Three thin live wires reach over the edge of a 450 °C hearth to the chips. I want that edge and the wires beneath covered from above, so that hot air does not rise straight past the needle and nothing passing over can catch a wire.

Datum: hearth's top face, furnace centre; x across, y along. The hearth's near edge is at x −6 and runs from y −35 to 35. The chips' seats begin at x 2 and must stay open to needle and microscope. Two posts with M3 threads end 4 mm above the hearth at x −13, y ±31. They are steel and stand in the earthed furnace shell. The wires carry 1 kV; on the thickest chips they rise to 3.1 mm above the hearth beneath the cover. The furnace's rim is 6 mm above the hearth, and the cover itself should stay below it. Quantity: ten a year.

With posts at 4 mm and a rim at 6 mm there are 2 mm to work in, so this is a flat strip of 1 mm sheet. It ends 1 mm below the rim. Its underside stays 0.9 mm above the wires at their highest; even at 450 °C that much air holds about 2 kV, twice what they carry. Stainless 304 stands the heat, and laser cutting needs no tool.

The strip is 14 mm wide, from x −18 to −4. That covers the hearth's edge by 2 mm and still stops 6 mm short of the chips' seats. At 72 mm long it passes each end of the hearth by 1 mm.

Two 3.4 mm holes meet the posts; they lie 2 mm off the strip's centre line because the posts do. The corners are rounded to 4 mm, since hands and hoses work close by.

The model, in CadQuery:

```python
"""Heat shield. x and y count from the furnace's centre; the hearth's top face lies at z = 165."""

import cadquery as cq

M3_CLEAR = 3.4
THIN_SHEET = 1
SHIELD = (14, 72)
SHIELD_X = -11
SHIELD_Z = 169
SHIELD_SCREWS = [(SHIELD_X - 2, -31), (SHIELD_X - 2, 31)]


def make_heat_shield():
    return (
        cq.Workplane("XY", origin=(SHIELD_X, 0, SHIELD_Z))
        .rect(*SHIELD)
        .extrude(THIN_SHEET)
        .edges("|Z")
        .fillet(4)
        .faces(">Z")
        .workplane(origin=(0, 0, 0))
        .pushPoints(SHIELD_SCREWS)
        .hole(M3_CLEAR)
    )


result = make_heat_shield()
```
